Two beams seat a drone-landing platform on a rover's upper side rails. The datum is on top of the rail, on its centre line, midway along the beam; the rail is 30 mm wide with a slot for M6 hammer nuts. Against a face 25 mm inboard of the datum come two cross bars of 30 mm profile, 82 mm to each side and 26 mm up, tapped M8 in their ends, and a servo housing with two M6 threads at the same height, 23 mm left and 1 mm right as seen from outside. All screws must go in from outside or above. A landed drone and a 3 g jolt load each beam with 120 N. Outdoors; four are needed a year.

The beam lies on the rail over its whole length, so 120 N hardly stresses it. A lightly filled PETG print, 265 × 40 × 45 mm, is enough. It is printed upside down, with its pockets open upward.

The joints to bars and housing must stay tight, and plastic creeps under preload. Their four holes therefore take flanged steel sleeves, 10 mm long, at the inner face. An 18 mm counterbore from outside brings the screws and a key down to them.

The rail screws stand 115 mm to each side, outside the cross bars. Their heads sit 40 mm deep with 5 mm of bare plastic underneath, so they are tightened only lightly.

Between the bolted places two pockets from below leave 5 mm side walls, a 5 mm top and at least 4 mm to the counterbores. A shallow V groove runs along the outer face. The same beam, turned round, serves both sides of the rover.

CAD program (build123d, mm):

```python
"""Base beam. The origin lies level with the rail's top, 35 mm inboard of its centre line; -y points outward."""

from build123d import *

BAR = 30
HALF = BAR / 2
WALL = 5  # under the head of a slot nut screw
CLEAR = {2: 2.4, 2.5: 2.9, 3: 3.4, 4: 4.5, 5: 5.5, 6: 6.6, 8: 9}
LIMITERS, LIMITER_FLANGE = {(5, 8): (5.3, 7, 11, 1.5), (6, 5): (6.4, 13, 17, 4.7), (6, 10): (6.4, 8, 14, 2.2), (6, 18): (6.4, 13, 17, 15), (8, 10): (8.4, 10.5, 17, 3.5)}, 1
FRAME_W = 400
RAIL_Y = FRAME_W / 2 - HALF
PLATFORM_Y = 150
BASE_L, BASE_H, BASE_Y, BASE_HOLE_Z, BASE_SEAT = 265, 45, (-50, -10), 26, 10
TIE_BAR_X = 82
HOUSING_SCREW_X = (-23, 1)
BASE_SCREW_X = 115
BASE_POCKETS = ((HALF - TIE_BAR_X, HOUSING_SCREW_X[0] - 13), (HOUSING_SCREW_X[1] + 13, TIE_BAR_X - HALF))
DOWN = (0, 0, -1)
NORTH = (0, 1, 0)
ON_Z = (Align.CENTER, Align.CENTER, Align.MIN)


def block(x0, x1, y0, y1, z0, z1, corner=0, mode=Mode.ADD):
    """A box between two corners, its upright edges rounded."""
    with BuildSketch(Plane.XY.offset(z0)) as plan:
        with Locations(((x0 + x1) / 2, (y0 + y1) / 2)):
            if corner:
                RectangleRounded(abs(x1 - x0), abs(y1 - y0), corner)
            else:
                Rectangle(abs(x1 - x0), abs(y1 - y0))
    extrude(plan.sketch, z1 - z0, mode=mode)


def pocket(x0, x1, y0, y1, z0, z1, corner=0):
    block(x0, x1, y0, y1, z0, z1, corner, Mode.SUBTRACT)


def bosses(points, way, d, length, mode=Mode.ADD):
    with Locations(*[Plane(point, z_dir=way) for point in points]):
        Cylinder(d / 2, length, align=ON_Z, mode=mode)


def holes(points, way, d, depth):
    bosses(points, way, d, depth, Mode.SUBTRACT)


def counterbored(points, way, d, depth, head_d, head_depth):
    holes(points, way, d, depth)
    holes(points, way, head_d, head_depth)


def limiter_seats(points, way, size, length, depth, counterbore=None):
    """Holes for flanged limiters that end at the far face, so deep."""
    _, outside, flange, _ = LIMITERS[size, length]
    counterbored(points, way, outside + 0.1, depth, counterbore or flange + 0.5, depth - length + LIMITER_FLANGE)


def outline(plane, corners):
    """A polygon; a third number on a corner is its radius."""
    with BuildSketch(plane) as shape:
        with BuildLine():
            Polyline([corner[:2] for corner in corners], close=True)
        make_face()
        for x, y, *radius in corners:
            if radius:
                fillet(shape.vertices().sort_by_distance((x, y, 0))[0], radius[0])
    return shape.sketch


def prism(plane, corners, length, mode=Mode.ADD):
    extrude(outline(plane, corners), length, dir=plane.z_dir, mode=mode)


with BuildPart() as beam:
    block(-BASE_L / 2, BASE_L / 2, *BASE_Y, 0, BASE_H, 2)
    depth = BASE_Y[1] - BASE_Y[0]
    for size, places in ((8, (-TIE_BAR_X, TIE_BAR_X)), (6, HOUSING_SCREW_X)):
        limiter_seats([(x, BASE_Y[0], BASE_HOLE_Z) for x in places], NORTH, size, BASE_SEAT, depth, 18)
    counterbored([(side * BASE_SCREW_X, PLATFORM_Y - RAIL_Y, BASE_H) for side in (-1, 1)], DOWN, CLEAR[6], BASE_H, 12, BASE_H - WALL)
    prism(Plane.YZ.offset(-BASE_L / 2), [(BASE_Y[0], BASE_HOLE_Z - 0.8), (BASE_Y[0] + 0.8, BASE_HOLE_Z), (BASE_Y[0], BASE_HOLE_Z + 0.8)], BASE_L, Mode.SUBTRACT)
    for x0, x1 in BASE_POCKETS:
        pocket(x0, x1, BASE_Y[0] + 5, BASE_Y[1] - 5, 0, BASE_H - 5, 3)

result = beam.part
```
